- Fixed axle of a driven wheel that is held from one side only; the wheel turns round it.
- Datum: the tyre's middle plane, z outward.
- Leg: a 20 mm seat from z = −74 to −48. A clamp 26 mm long presses from below and must stop the axle turning and sliding.
- Bearings: 6004 from −38 to −26, 6002 from 32 to 41, with a 0.5 mm shim between it and the axle's shoulder. The outer cover's hollow ends at 42.
- Shaft seal: 20 × 35 × 7, from −46 to −39. It turns with the wheel, and its lip runs on the axle.
- Motor stator carrier: bore 20, from −3 to 20, with a 6 × 6 × 20 key. It reacts 30 N m.
- An 8 mm cable comes in at the leg end and bends upward there. Its leads go out to the windings between z = −23 and −9, toward the floor.
- A cover stands at z = −88.
- Load at z = 0: 1.29 kN upward, or 1.5 kN fore or aft.
- 480 a year.

The axle is a cantilever with a cable inside. At the leg's face the larger load bends it with 1.5 kN × 48 mm = 72 N m. With an 11 mm bore and the clamp's flat, the 20 mm section keeps about 700 mm³ in that direction, so the stress is about 100 MPa. C45 carries that easily.

The bore stops at z = −12, so the keyed length stays solid. Where the leads come out through a 14 × 8 mm slot, the axle is 25 mm thick. The ends of that collar also locate the 6004 on one side and the stator carrier on the other. The far end steps down to 15 mm for the 6002.

The clamp lies in a notch 26.2 mm long, with a flat 8.5 mm from the axis. The flat stops rotation, and the notch's two shoulders stop the axle walking out.

A slot 9 mm wide in the upper side of the end lets the cable turn up at once. All diameters are turned in a collet; the flat and the slots are milled. The seal's track, from z = −46 to −39, is plunge-ground after turning, because turning leaves a fine spiral that can carry grease or water past the lip.

The model, in CadQuery:

```python
"""Axle. z runs outward from the tyre's middle plane, and +x points to the floor."""

import math
import cadquery as cq

KEY_SHAFT = 20
AXLE_KEY = {"shaft": KEY_SHAFT, "w": 6, "long": 20, "deep": 3.5, "hub": 2.8}  # DIN 6885 A; 86 MPa at 30 N m without the press fit's help
LEG_FACE = -42
LEG_HEEL = -68
WHEEL_OFFSET = 6
SPIDER_WEB = -3
BRAKE_Z = 17
INNER_BEARING_Z, OUTER_BEARING_Z, SHIM_T = -38, 32, 0.5
AXLE_D, AXLE_BORE, AXLE_BORE_TO, AXLE_FLAT, AXLE_KEY_Z, AXLE_EXIT_Z = 20, 11, -12, 8.5, 8.5, -16
AXLE_NOTCH = (LEG_HEEL - WHEEL_OFFSET - 0.1, LEG_FACE - WHEEL_OFFSET + 0.1)  # the flat ends in a shoulder each side of the clamp, so the axle cannot walk out
AXLE_END, AXLE_SLOT = LEG_HEEL - WHEEL_OFFSET - 3, (9, 10)  # the cable bends up through a slot in the axle's end: width and length
LEAD = 0.5  # lead-in chamfer
AXLE = [(AXLE_BORE / 2, AXLE_END, 1), (AXLE_D / 2, AXLE_END, 1), (AXLE_D / 2, INNER_BEARING_Z + 12), (12.5, INNER_BEARING_Z + 12, LEAD), (12.5, SPIDER_WEB, LEAD),
        (KEY_SHAFT / 2 + 0.02, SPIDER_WEB), (KEY_SHAFT / 2 + 0.02, BRAKE_Z + 4), (9.75, BRAKE_Z + 5), (9.75, OUTER_BEARING_Z - SHIM_T, 0.3), (7.5, OUTER_BEARING_Z - SHIM_T), (7.5, OUTER_BEARING_Z + 9, LEAD),
        (0, OUTER_BEARING_Z + 9), (0, AXLE_BORE_TO + 2), (AXLE_BORE / 2, AXLE_BORE_TO)]


def chamfered(section):
    """The corner points of a turned section, with its chamfers drawn out."""
    points = []
    for before, here, after in zip(section[-1:] + section[:-1], section, section[1:] + section[:1]):
        for other in (before, after) if len(here) > 2 else ():
            share = here[2] / math.dist(here[:2], other[:2])
            points.append((here[0] + (other[0] - here[0]) * share, here[1] + (other[1] - here[1]) * share))
        if len(here) == 2:
            points.append(here)
    return points


def keyway(key, z):
    return (
        cq.Workplane("YZ")
        .workplane(offset=key["shaft"] / 2 - key["deep"])
        .pushPoints([(0, z)])
        .slot2D(key["long"], key["w"], 90)
        .extrude(key["w"])
    )


AXLE_EXIT = (14, 8)


def cable_slot():
    return cq.Workplane("YZ").pushPoints([(0, AXLE_END)]).slot2D(2 * AXLE_SLOT[1], AXLE_SLOT[0], 90).extrude(-AXLE_D)


# the leads leave the bore here
cable_exit = cq.Workplane("YZ").pushPoints([(0, AXLE_EXIT_Z)]).slot2D(*AXLE_EXIT, 90).extrude(AXLE_D)

notch = (
    cq.Workplane("XY")
    .box(AXLE_D, AXLE_D, AXLE_NOTCH[1] - AXLE_NOTCH[0], centered=(False, True, False))
    .translate((AXLE_FLAT, 0, AXLE_NOTCH[0]))
)

result = (
    cq.Workplane("XZ")
    .polyline(chamfered(AXLE))
    .close()
    .revolve(360, (0, 0, 0), (0, 1, 0))
    .cut(keyway(AXLE_KEY, AXLE_KEY_Z))
    .cut(cable_exit)
    .cut(notch)
    .cut(cable_slot())
)
```
